- This seal makes the air cushion at the end of a cylinder's stroke, and must also let supply air through freely when the piston starts back.
- Datum: the floor of its gland in the piston, on the axis.
- Gland: 9.4 mm across, 3.2 mm long. The floor has a 6.2 mm hole. The front has a 7.4 mm mouth, through which the part is fitted.
- Tube: 5 mm, with a nose tapering to 3.5 mm, comes in through the mouth. The piston can be 0.25 mm off centre. Contact should be about 2 mm from the floor.
- Cushioning: up to about 10.5 bar from the mouth side must be held.
- Return: air from the floor side needs at least 5 mm² of passage with the tube still inside.
- 3,000 a year; greased; -10 to +60 C.

Holding air one way and passing it the other is a check valve's task, so the seal floats and does that as well.

It is 8.5 mm across and 2.8 mm long, with 0.45 mm of room all round and 0.4 mm along the gland. Trapped air pushes its flat heel onto the gland's floor, while the lip closes on the tube. Supply air lifts the heel off, then flows round the outside and through four notches in the front rim: 4 × 2.5 × 0.6 = 6 mm².

The lip is 4.4 mm free, 0.3 mm of squeeze on each side of the tube. In front of it a funnel opens to 5.1 mm and catches the 3.5 mm nose from 0.8 mm off centre. Piston and floating seal together stray 0.25 + 0.45 = 0.7 mm.

Nitrile can be folded in through the 7.4 mm mouth. The mould parts at the rim's foot, clear of lip and heel.

CAD program (FreeCAD, mm):

```python
"""Cushion seal. Its lip has a funnel for the tube. Trapped air seats its heel, at z = 0, on the gland's floor; supply air lifts it off, and passes round it and through its rim."""

import FreeCAD as App
import Part
from FreeCAD import Vector

TUBE_D = 5
LIP_SETBACK = 2.5  # the cushion seal's lip, behind the piston's face
MOUTH_L = 1.5
GLAND_D = 9.4
GLAND_W = 3.2
HEEL_PLAY = 0.2
LIP_T = 0.85
CUSHION_SEAL_D, CUSHION_SEAL_L = GLAND_D - 0.9, GLAND_W - 0.4  # it floats in its gland, as a check valve
CUSHION_SQUEEZE, LIP_LEAD, LIP_Z = 0.3, 0.35, GLAND_W + MOUTH_L - LIP_SETBACK
BYPASS_COUNT, BYPASS_W = 4, 2.5  # notches in its rim

outer, lip = CUSHION_SEAL_D / 2, TUBE_D / 2 - CUSHION_SQUEEZE
points = [(TUBE_D / 2 + HEEL_PLAY, 0), (outer, 0), (outer, CUSHION_SEAL_L), (outer - LIP_T, CUSHION_SEAL_L), (outer - LIP_T, LIP_Z),
          (lip + LIP_LEAD, LIP_Z), (lip, LIP_Z - LIP_LEAD)]
profile = Part.Face(Part.makePolygon([Vector(x, 0, z) for x, z in points + points[:1]]))
seal = profile.revolve(Vector(0, 0, 0), Vector(0, 0, 1), 360)

notch = Part.makeBox(outer, BYPASS_W, CUSHION_SEAL_L - LIP_Z, Vector(outer / 2, -BYPASS_W / 2, LIP_Z))
notches = [notch.rotated(Vector(0, 0, 0), Vector(0, 0, 1), i * 360 / BYPASS_COUNT) for i in range(BYPASS_COUNT)]
seal = seal.cut(notches).removeSplitter()

result = seal
Part.show(result)
```
